- Closes a grease-filled spur gear case and carries the motor on its other side.
- Datum: output axis at the motor's face; x toward the motor's axis, z from motor to gears, right-handed.
- Motor at (30, 0): 26 mm spigot, 115 mm over its ribs. Five M4 tie screws on radius 53, the first at 14° from x toward y.
- Layshaft at (21.5, 32.5): 698 bearing (19 x 6), z 2.2 to 8.2, outer ring sliding. It carries 0.56 kN at peak. The shaft's gear starts at z 8.7.
- Case: M4 screws from the gear side at (58, 8), (-41, 0), (26, -36); 4 mm dowels at (46, -16), (-25, 42).
- M6 socket screws, heads on the motor side, at (-7, ±56), (-41, ±24).
- 300 a year; splashed with mud.

This plate sets the distance from motor pinion to layshaft, 33.6 mm, so spigot bore, bearing seat and dowel holes need milling accuracy. I mill it from 6061-T6 plate in two set-ups.

The gear begins 8.7 mm from the motor's face, so the plate is 8 mm thick and clears it by 0.7. The bearing's seat is 6 mm deep and 19.02 mm wide. The outer ring can slide, with 0.2 mm of end float. A 15 mm relief goes 0.5 deeper to free the inner ring, and 1.5 mm of floor stays closed toward the motor. At 0.56 kN the seat bears about 5 MPa.

Round the motor the outline has a radius of 57.5 mm, which backs its ribs fully. The tie and case screws thread straight into the plate. The four M6 heads sit in 11 mm pockets, 4 mm deep.

CAD program (CadQuery, mm):

```python
"""Left gear cover."""

import math
import cadquery as cq

CLEAR = {3: 3.4, 4: 4.5, 5: 5.5, 6: 6.6, 8: 9}  # clearance holes
MOTOR_OFFSET, MOTOR_DIP = 30, 10
TIE_R = 53
TIES = 5
TIE_RISE = 4
MOTOR_SPIGOT = 26
MODULE_1 = 0.8
PINION_1 = 12
WHEEL_1 = 72
MODULE_2 = 1
PINION_2 = 13
WHEEL_2 = 65
CENTRES_1, CENTRES_2 = MODULE_1 * (PINION_1 + WHEEL_1) / 2, MODULE_2 * (PINION_2 + WHEEL_2) / 2
LAY_ANGLE = math.acos((CENTRES_2**2 + MOTOR_OFFSET**2 - CENTRES_1**2) / (2 * CENTRES_2 * MOTOR_OFFSET))
LAY_AT, MOTOR_AT = (CENTRES_2 * math.cos(LAY_ANGLE), CENTRES_2 * math.sin(LAY_ANGLE)), (MOTOR_OFFSET, 0)
COVER_T = 8
COVER_R = 57.5
MOUNTS = ((-7, 56), (-41, 24), (-41, -24), (-7, -56))
CASE_SCREWS, DOWELS = ((58, 8), (-41, 0), (26, -36)), ((46, -16), (-25, 42))
CASE_RIM = ((CASE_SCREWS[0], 9), (LAY_AT, 35.5), *((at, 7) for at in MOUNTS), (CASE_SCREWS[2], 12))
COVER_RIM = ((MOTOR_AT, COVER_R), *CASE_RIM[1:-1])
DOWEL_D = 4
SPOT_FACE = (11, 4)
BEARINGS = {"698": (8, 19, 6), "608": (8, 22, 7), "6002": (15, 32, 9), "6004": (20, 42, 12)}  # ISO 15: bore, outside, width
RELIEF_D = 15
RELIEF = 0.5
LEAD_IN = 0.5
SEAT_PLAY = 0.02


def polar(r, degrees, about=(0, 0)):
    return (about[0] + r * math.cos(math.radians(degrees)), about[1] + r * math.sin(math.radians(degrees)))


def wrap(circles):
    """Where a taut line round the circles (centre, radius), taken anticlockwise, meets and leaves each: (centre, radius, from, to)."""
    leaves = []
    for (a, ra), (b, rb) in zip(circles, [*circles[1:], circles[0]]):
        leaves.append(math.degrees(math.atan2(b[1] - a[1], b[0] - a[0]) - math.acos((ra - rb) / math.dist(a, b))))
    return [(c, r, leaves[k - 1], leaves[k - 1] + (leaves[k] - leaves[k - 1]) % 360) for k, (c, r) in enumerate(circles)]


def wrap_outline(circles):
    """The closed outline along that line."""
    outline = cq.Workplane("XY")
    for k, (c, r, start, end) in enumerate(wrap(circles)):
        at = polar(r, start, c)
        outline = outline.lineTo(*at) if k else outline.moveTo(*at)
        outline = outline.threePointArc(polar(r, (start + end) / 2, c), polar(r, end, c))
    return outline.close()


def drive_angle(side, angle):
    """Turns an angle in the vehicle's side view, seen from its right (0 to the rear, 90 up), into the brief's frame, whose x points forward and MOTOR_DIP degrees down. side is -1 for the left drive."""
    return side * (angle - 180 - MOTOR_DIP)


def tie_angles(side):
    return [drive_angle(side, 180 - TIE_RISE - k * 360 / TIES) for k in range(TIES)]


side = -1

_, outside, width = BEARINGS["698"]
spot_faces = cq.Workplane("XY").pushPoints(MOUNTS).circle(SPOT_FACE[0] / 2).extrude(SPOT_FACE[1])

cover = (
    wrap_outline(COVER_RIM)
    .extrude(COVER_T)
    .faces(">Z")
    .workplane(origin=(0, 0, 0))
    .pushPoints([MOTOR_AT])
    .hole(MOTOR_SPIGOT)
    .pushPoints([LAY_AT])
    .hole(outside + SEAT_PLAY, width)
    .pushPoints([LAY_AT])
    .hole(RELIEF_D, width + RELIEF)
    .pushPoints(MOUNTS)
    .hole(CLEAR[6])
    .pushPoints([*[polar(TIE_R, a, MOTOR_AT) for a in tie_angles(side)], *CASE_SCREWS])
    .hole(4)  # M4
    .pushPoints(DOWELS)
    .hole(DOWEL_D + SEAT_PLAY)
    .cut(spot_faces)
)
for mouth in ((*MOTOR_AT, 0), (*LAY_AT, COVER_T)):
    cover = cover.edges(cq.selectors.NearestToPointSelector(mouth)).chamfer(LEAD_IN)

result = cover
```
